The tail servo of a small helicopter is carried beside the tail boom on a flat plate. Two of these parts, 98 mm apart, hold the plate to the boom.

Measured from the boom's axis:

- The boom is a 40 mm tube with a 1 mm wall. The part slides on from the boom's end, must be set by turning, and may not need holes in the tube.
- A fixed sleeve, 90 long, lies between the two parts and may serve as their stop.
- The plate's near face is 49.5 to the left. One M4 screw, level with the axis, comes through it and reaches 7.5 further in.
- At stall the servo pushes or pulls with 133 N along the boom, on a line 73 to the left of its axis and 24 below it.
- Outdoors, with spray mist and vibration. 400 a year.

Clamping satisfies both the ban on holes and the need to turn the part, so this is a split ring with an arm. It is milled from 7075, bored to 40.1 mm and slit. An M3 pinch screw on top closes the 2 mm slit, away from the arm. It lies 26.5 from the boom's axis, and the ears end at 30.5. At 25 its 5.5 mm head couldn't sit flat: it would reach down to 25 − 2.75 = 22.25, but the 1.5 mm fillet at the ear's foot runs up to 23.3. At 26.5 the head reaches down to 23.75 and clears the fillet by 0.4.

The ring is 8 wide with a wall of about 3 mm, thin enough to draw down on the tube. At that width the two rings, 98 apart, just touch both ends of the 90 mm sleeve, which stops them from creeping along the boom.

The arm tapers to a face 14 high at 49.5, with an M4 thread 9 deep. If one ring takes all 133 N, the arm bends where it leaves the ring at 133 × 26.5 / (16 × 8² / 6) = 21 MPa. The rod's line lies 73 − 49.5 = 23.5 mm beyond the arm's face, which also pulls on the screws, with 133 × 23.5 / 98 = 32 N each.

The line also lies 24 below the axis, so one arm is pushed up and the other down with 133 × 24 / 98 = 33 N. That tries to turn each ring on the tube with 33 × 49.5 = 1600 N mm, or 1.6 N m, and only the clamp's grip resists it. With 1000 N in the pinch screw and a friction of 0.15, the grip is at least 2 × 0.15 × 1000 × 20 = 6000 N mm, or 6 N m, which is enough.

The part in FreeCAD (millimetres):

```python
"""Servo ring."""

import math
import FreeCAD as App
import Part
from FreeCAD import Vector

BOOM_D = 40
PLATE = 2.5
SLIP = 0.1  # play of a tube in its socket or clamp
LEAD = 0.4  # lead-in of seats and shaft ends
SLIT = 2
PITCH = {2.5: 0.45, 3: 0.5, 4: 0.7, 5: 0.8, 6: 1, 8: 1.25}  # ISO metric coarse
CORE = {2.5: 2.05, 3: 2.5, 4: 3.3, 5: 4.2, 6: 5, 8: 6.8}
CLEAR = {3: 3.4, 4: 4.5, 5: 5.5, 6: 6.6, 8: 9}
X, Y = Vector(1, 0, 0), Vector(0, 1, 0)


def bored(shape, d, depth, point, out, lead=0):
    """A plain hole, with a lead-in if asked."""
    shape = shape.cut(Part.makeCylinder(d / 2, depth, point, -out))
    if lead:
        shape = shape.cut(Part.makeCone(d / 2 + lead, d / 2, lead, point, -out))
    return shape


def tapped(shape, size, depth, point, out):
    """A blind thread: the core hole runs three pitches deeper."""
    shape = bored(shape, size, depth, point, out)
    return bored(shape, CORE[size], depth + 3 * PITCH[size], point, out)


RING, RING_PINCH, RING_EAR = BOOM_D / 2 + 3, 26.5, 6  # the split rings on the boom; the pinch screw's head clears the fillet at the ear's foot
SERVO_RING = 8
TAIL_SERVO_Y = 52  # from the boom's axis to the underside of the servo's ears; the servo is beside the sleeve


def split_ring(width, lugs, up=1):
    """A clamp on the boom with its bore along x, its lugs, and a pinch screw above or below."""
    height = RING_PINCH + 4
    bottom = min(0, up * height)
    ring = Part.makeCylinder(RING, width, Vector(-width / 2, 0, 0), X)
    parts = [Part.makeBox(width, 2 * RING_EAR, height, Vector(-width / 2, -RING_EAR, bottom))]
    for lug in lugs:
        points = [Vector(-width / 2, y, z) for y, z in lug]
        face = Part.Face(Part.makePolygon(points + points[:1]))
        parts.append(face.extrude(X * width))
    ring = ring.multiFuse(parts).removeSplitter()

    # inside corners, where the ear and the lugs meet the round
    corners = [
        e for e in ring.Edges
        if abs(e.CenterOfMass.x) < 1e-3
        and abs(math.hypot(e.CenterOfMass.y, e.CenterOfMass.z) - RING) < 1e-3
    ]
    ring = ring.makeFillet(1.5, corners)

    ring = bored(ring, BOOM_D + SLIP, width, Vector(width / 2, 0, 0), X, lead=LEAD)
    ring = ring.cut(Part.makeBox(width, SLIT, height, Vector(-width / 2, -SLIT / 2, bottom)))
    pinch = Vector(0, -RING_EAR, up * RING_PINCH)
    ring = bored(ring, CLEAR[3], RING_EAR, pinch, -Y)
    return bored(ring, 3, 2 * RING_EAR, pinch, -Y)


reach = TAIL_SERVO_Y - PLATE
ring = split_ring(SERVO_RING, [[(0, -9), (reach, -7), (reach, 7), (0, 9)]])
ring = tapped(ring, 4, 9, Vector(0, reach, 0), Y)

result = ring
Part.show(result)
```
